This is the first segment of a prosthetic finger, between the palm and the fingertip. Each hand has five, so 150 a year.

Take the rear pivot as datum, with x back toward the wrist and z up. There the palm has a 7.6 mm slot between round lugs of 8 mm radius, and a 6 mm pin. Its ledge has an upright face at x = 3 that reaches z = 11.2; it must stop the finger at straight. The finger swings down 85 degrees.

The fingertip's pivot is at x = −30, also on a 6 mm pin. Its fork is 6.2 mm wide inside, with cheeks of 7.5 mm radius, and it curls 90 degrees. At straight its top shoulders reach 6 mm behind that pivot, leaning 4 degrees.

A 1.6 mm tendon runs 5.1 mm below both pivots and pulls up to 165 N. A 1.3 mm elastic leaves the ledge at z = 8.8 and enters the fingertip about 5 mm above its pivot. Neighbouring fingers are 18 mm apart.

Two hinges 30 mm apart and two cords have to share one short piece. I print it in PLA, lying on its flat underside, so that the layers run from pivot to pivot, and drill both bores to 6.4 mm for a free fit on the pins.

The shank is 14 × 15 mm, which leaves 4 mm between fingers. The rear tongue is 7 mm wide and the front one 5.6 mm, each with 0.3 mm a side. The shank is hollowed at both ends to 0.8 mm more than the lugs' and cheeks' radii.

A horn on the rear tongue rises to meet the ledge at x = 3, and square shoulders at the front stop the fingertip at straight.

The elastic has a curved 2.2 mm hole above the pivots. The tendon runs in an open groove below them, closed by a bridge in the middle. The bridge thickens toward its front end, where the tendon turns round it when the fingertip curls.

The model, in build123d:

```python
"""Finger proximal."""

import math
from build123d import *

BORE = 6.4
PIN_PLAY = 0.4
LEAD_IN = 0.4
SWING_PLAY = 2 * PIN_PLAY  # stays open when the cords have taken up the play of the pin
FINGER_W = 14
FINGER_R = 7.5
PROXIMAL_L = 30
REAR_TONGUE, FRONT_TONGUE = 7, 5.6
HORN_X, HORN_Z = 3, 11.8
SHOULDER_X = 6
TIP_REST = 4
CORD_HOLE = 2.2
ELASTIC_WAY = [(HORN_X + 1, 8.8), (-2, 7.9), (-8, 5.7), (-15, 4.9), (-22, 5.1), (-30, 5.2), (-35, 5.2), (-38, 5.2)]
TENDON_Z = -5.1
BRIDGE_REAR, BRIDGE_FRONT, BRIDGE_RISE = -10.5, -21.5, 1.7  # under the tendon; it thickens toward the end round which the cord turns
KNUCKLE_R = 8
OUTER = Pos(-PROXIMAL_L, 0, 0) * Rot(Y=-TIP_REST)


def across(x):
    return Plane.YZ.offset(x)


def tunnel(points, d):
    """A round cord passage along a smooth path."""
    with BuildPart() as passage:
        with BuildLine():
            path = Spline(*points)
        with BuildSketch(Plane(path @ 0, z_dir=path % 0)):
            Circle(d / 2)
        sweep(path=path)
    return passage.part


def running_bore(width, d=BORE):
    """Along Y through a tongue of that width, with a lead-in at both mouths."""
    r, y = d / 2, width / 2
    with BuildPart() as bore:
        with BuildSketch():
            Polygon((0, -y - 1), (r + LEAD_IN, -y - 1), (r + LEAD_IN, -y), (r, LEAD_IN - y), (r, y - LEAD_IN), (r + LEAD_IN, y), (r + LEAD_IN, y + 1), (0, y + 1), align=None)
        revolve(axis=Axis.Y)
    return bore.part


lug_room, cheek_room = KNUCKLE_R + SWING_PLAY, FINGER_R + SWING_PLAY
with BuildPart() as segment:
    # Shank, rounded on top and toward its flat underside
    with BuildSketch(across(-PROXIMAL_L)) as section:
        Rectangle(FINGER_W, 2 * FINGER_R)
        fillet(section.vertices().group_by(Axis.Y)[-1], 4)
        chamfer(section.vertices().group_by(Axis.Y)[0], 2.2)
        fillet(section.vertices().group_by(Axis.Y)[1], 4)
    extrude(amount=PROXIMAL_L - SHOULDER_X)
    # Room for the swing of the palm's lugs and the fingertip's cheeks, and the shoulders that stop the fingertip
    with BuildSketch(Plane.XZ):
        Circle(lug_room)
        Rectangle(2 * lug_room, 2 * FINGER_R, align=(Align.CENTER, Align.MAX))
        with Locations((-PROXIMAL_L, 0)):
            Circle(cheek_room)
            Rectangle(2 * cheek_room, 2 * FINGER_R, align=(Align.CENTER, Align.MAX))
            Rectangle(2 * SHOULDER_X, 4 * FINGER_R, rotation=TIP_REST)
    extrude(amount=FINGER_W, both=True, mode=Mode.SUBTRACT)
    # Front tongue
    with BuildSketch(Plane.XZ):
        SlotCenterPoint((-PROXIMAL_L * 0.75, 0), (-PROXIMAL_L, 0), 2 * FINGER_R)
    extrude(amount=FRONT_TONGUE / 2, both=True)
    # Rear tongue, whose horn stops on the palm's ledge
    with BuildPart() as tongue:
        with BuildSketch(Plane.XZ):
            heel = math.sqrt(FINGER_R**2 - HORN_X**2)
            with BuildLine():
                Polyline((-17, FINGER_R - 1), (-17, -FINGER_R), (0, -FINGER_R))
                ThreePointArc((0, -FINGER_R), (FINGER_R, 0), (HORN_X, heel))
                Line((HORN_X, heel), (HORN_X, HORN_Z - 0.8))
                Spline((HORN_X, HORN_Z - 0.8), (-2, HORN_Z - 0.2), (-8.5, FINGER_R + 0.7), (-17, FINGER_R - 1), tangents=[(-1, 0.7), (-1, -0.1)])
            make_face()
        extrude(amount=REAR_TONGUE / 2, both=True)
        fillet(tongue.edges().filter_by(GeomType.BSPLINE), 1.6)
    add(running_bore(REAR_TONGUE), mode=Mode.SUBTRACT)
    add(OUTER * running_bore(FRONT_TONGUE), mode=Mode.SUBTRACT)
    # The elastic runs above both pivots
    add(tunnel([(x, 0, z) for x, z in ELASTIC_WAY], CORD_HOLE), mode=Mode.SUBTRACT)
    # The tendon runs below them, in a groove that a rounded bridge closes
    roof, floor = TENDON_Z + CORD_HOLE / 2 - 0.2, TENDON_Z - CORD_HOLE / 2 + 0.1
    with BuildSketch(Plane.XZ) as passage:
        front, rear, below = -PROXIMAL_L - FINGER_R, FINGER_R, -2 * FINGER_R
        Polygon((front, below), (BRIDGE_FRONT, below), (BRIDGE_FRONT, floor + BRIDGE_RISE), (BRIDGE_REAR, floor), (BRIDGE_REAR, below), (rear, below),
                (rear, roof), (BRIDGE_REAR, roof), (BRIDGE_FRONT + 1, roof + BRIDGE_RISE), (-PROXIMAL_L, roof), (front, roof), align=None)
        for corner, radius in (((BRIDGE_FRONT, floor + BRIDGE_RISE), 2), ((BRIDGE_REAR, floor), 1.2)):
            fillet(passage.vertices().sort_by_distance(corner)[0], radius)
    extrude(amount=CORD_HOLE / 2, both=True, mode=Mode.SUBTRACT)

result = segment.part
```
